Needed: the loose middle piece of a coupling between a motor's disc and a turntable above it, in a robot arm.

- The two axes may lie up to 2 mm apart in any direction, and neither side may push the other sideways.
- Motor disc: two pins, 6 mm across, at 30 mm radius on the y axis, standing 5 mm up.
- Turntable, 6 mm above that disc: six such pins at 30 mm radius, from the x axis every 60°, hanging 5 mm down.
- Washers 7 mm across, with nuts, hang from the turntable at (±14, ±7). Screw heads stand on the motor disc within 10 mm of the axis.
- Torque: 2.5 N m both ways, with as little lost motion as possible.
- Room: 44 mm radius, but on the +y side three leads, which turn with the turntable, rise past the piece, from 36 mm radius outward.
- The turntable is lowered on blind. 200 a year.

Two pairs of slots at right angles solve the offset. The motor's pins slide along y, and the turntable's pins on the x axis slide along x. Each pin carries 2.5 / 0.060 = 42 N.

The slots must slide on aluminium pins and fit closely, so I mill the piece from 4 mm acetal. That leaves 2 mm free under the turntable. The slots are 6.05 mm wide. That 0.05 mm is lost motion, about 0.1° at each pair, and is the price of free sliding. Their floors lie 25 mm from the axis, 2 mm inside the pins.

The other four pins stand in notches 10 mm wide, with 2 mm on each side. They carry nothing, but catch the turntable if a slot breaks.

With the piece slid by its full 2 mm, a window of 41 × 25 mm still clears the washers by 1 mm and the screw heads by 0.5 mm. The outline has a radius of 35 mm. Against the turntable and its leads the piece slides only along x, so it stays about 1 mm clear of the leads. The upper edge of the outline and slots has a 0.5 mm chamfer, which guides the pins in once they are that near. The loose piece can lie 2 mm off along y, so the turntable must be shifted and turned by hand until it drops the last 3 mm, before it is screwed down.

The model, in CadQuery:

```python
"""Drive slider. The middle of an Oldham coupling: the drive disc's pins slide in its slots along y, and two of the turntable's along x, so the
servo's shaft need not lie on the bearing's axis. The turntable's other four pins stand in wide notches, and catch it if a slot breaks."""

import cadquery as cq

ALUMINIUM_SPACER_D = 6  # outer diameter
CORNER = 2
DRIVE_CIRCLE = 30
DRIVE_RADIUS, DRIVE_PLAY, DRIVE_FLOAT = 35, 0.05, 2  # the yaw coupling: its radius, a pin's play in its slot, and its float each way
SLIDER_THICK, SLIDER_WINDOW, SLIDER_LEAD = 4, (41, 25), 0.5  # its slider, with room for the nuts under the turntable

slider = cq.Workplane("XY").circle(DRIVE_RADIUS).extrude(SLIDER_THICK)

floor = DRIVE_CIRCLE - ALUMINIUM_SPACER_D / 2 - DRIVE_FLOAT
for angles, wide in (((0, 90, 180, 270), ALUMINIUM_SPACER_D + DRIVE_PLAY), ((60, 120, 240, 300), ALUMINIUM_SPACER_D + 2 * DRIVE_FLOAT)):
    for angle in angles:
        slot = (
            cq.Workplane("XY")
            .transformed(rotate=(0, 0, angle))
            .center(DRIVE_RADIUS + wide, 0)
            .slot2D(2 * (DRIVE_RADIUS + wide - floor), wide)
            .extrude(SLIDER_THICK)
        )
        slider = slider.cut(slot)

slider = (
    slider.edges("|Z")
    .filter(lambda edge: edge.Center().Length > DRIVE_RADIUS - 0.1)
    .fillet(2 * SLIDER_LEAD)
    .faces(">Z")
    .edges()
    .chamfer(SLIDER_LEAD)
)

window = cq.Workplane("XY").rect(*SLIDER_WINDOW).extrude(SLIDER_THICK).edges("|Z").fillet(2 * CORNER)

result = slider.cut(window)
```
